- **Job:** close the underside of a spacecraft computer module and clamp its circuit board up against the frame.
- **Datum:** outer floor z = 0, module front y = 0, centreline x = 0; mm.
- **Board:** underside at z = 3.9. The frame's M2.5 threads lie above it at (±36, 14.5), (±35.5, 31.5), (±35.5, 64), (3.5, 22.5) and (0, 74). At the first pair the foot of a guide block, 3.4 mm thick, lies between board and frame.
- **Frame:** side walls at x = 39.3 to 41.5. Their lower edge is at z = 2.2 behind y = 2.5; ahead of that they reach the floor.
- **Rear panel:** front face at y = 79.
- **Under the board:** solder tails down to z = 3.2, and two 4 mm screw heads down to z = 2.3 at (±36, 9.1).
- **Limits:** nothing may stand below z = 0.
- **Loads:** launch at 100 g, and a 150 N connector push shared by the eight screws.
- **Quantity:** 200 a year.

The cover must clamp the board, not the walls. Eight bosses, 6 mm across, rise to the board at 3.9 mm, while the 2 mm floor stops 0.2 mm short of the wall edges. A thin board is therefore still gripped. The same floor clears the lowest screw heads by 0.3 mm.

Nothing may project below, so the M2.5 screws are countersunk. The sink is 1.5 mm deep and would leave only 0.5 mm in the bare floor. Through a boss it leaves 2.4 mm.

The piece is 6061-T6, milled on both sides and nickel plated. The outside and outline come first, then the inside is thinned around the bosses. At the front the outline steps in to a 62 mm tongue that passes between the walls' feet. The inside corners of that step have a 1.1 mm radius for the cutter. A 0.1 mm seam separates the cover from the feet and from the rear panel.

CAD program (FreeCAD, mm):

```python
"""Bottom cover."""

import FreeCAD as App
import Part
from FreeCAD import Vector

BODY_W = 83
FRAME_L = 79
FOOT_L = 2.5  # the walls reach the floor ahead of the bottom cover
EDGE, SEAM = 0.3, 0.1
POST_D, POST_X = 6, 35.5
SIDE_POSTS = [(side * POST_X, y) for side in (-1, 1) for y in (31.5, 64)]
POSTS = SIDE_POSTS + [(3.5, 22.5), (0, 74)]
STEP_R = 1.1  # inside corners of the covers' outlines
BOTTOM_T, BOTTOM_TONGUE_W, BOTTOM_TONGUE_Y = 2, 62, -1
SINK_D = 5.7  # for M2.5 countersunk heads
M25_CLEAR = 2.7
BOARD_Z = 3.9
GUIDE_X, GUIDE_Y = 36, 0.8
GUIDE_POST_Y = 13.7
FRONT_POSTS = [(side * GUIDE_X, GUIDE_Y + GUIDE_POST_Y) for side in (-1, 1)]  # they clamp guide blocks and board to the frame


def mirrored(half):
    """A closed outline from its right half."""
    return half + [(-x, y) for x, y in reversed(half)]


def bottom_outline():
    front = FOOT_L + SEAM
    root = (BOTTOM_TONGUE_W / 2, front)
    return mirrored([(BOTTOM_TONGUE_W / 2, BOTTOM_TONGUE_Y), root, (BODY_W / 2, front), (BODY_W / 2, FRAME_L - SEAM)])


def at_root(edge):
    """Whether an upright edge stands where the tongue meets the cover."""
    c = edge.CenterOfMass
    return abs(abs(c.x) - BOTTOM_TONGUE_W / 2) < 0.01 and abs(c.y - FOOT_L - SEAM) < 0.01


points = [Vector(x, y, 0) for x, y in bottom_outline()]
cover = Part.Face(Part.makePolygon(points + points[:1])).extrude(Vector(0, 0, BOTTOM_T))
cover = cover.makeFillet(STEP_R, [edge for edge in cover.Edges if at_root(edge)])
bottom = min(cover.Faces, key=lambda face: face.CenterOfMass.z)
cover = cover.makeChamfer(EDGE, bottom.Edges)

posts = [Part.makeCylinder(POST_D / 2, BOARD_Z, Vector(x, y, 0)) for x, y in POSTS + FRONT_POSTS]
cover = cover.multiFuse(posts).removeSplitter()

# the screws enter from below
sink_depth = (SINK_D - M25_CLEAR) / 2
for x, y in POSTS + FRONT_POSTS:
    hole = Part.makeCylinder(M25_CLEAR / 2, BOARD_Z + 2, Vector(x, y, -1))
    sink = Part.makeCone(SINK_D / 2, M25_CLEAR / 2, sink_depth, Vector(x, y, 0))
    cover = cover.cut(hole).cut(sink)

result = cover.removeSplitter()
Part.show(result)
```
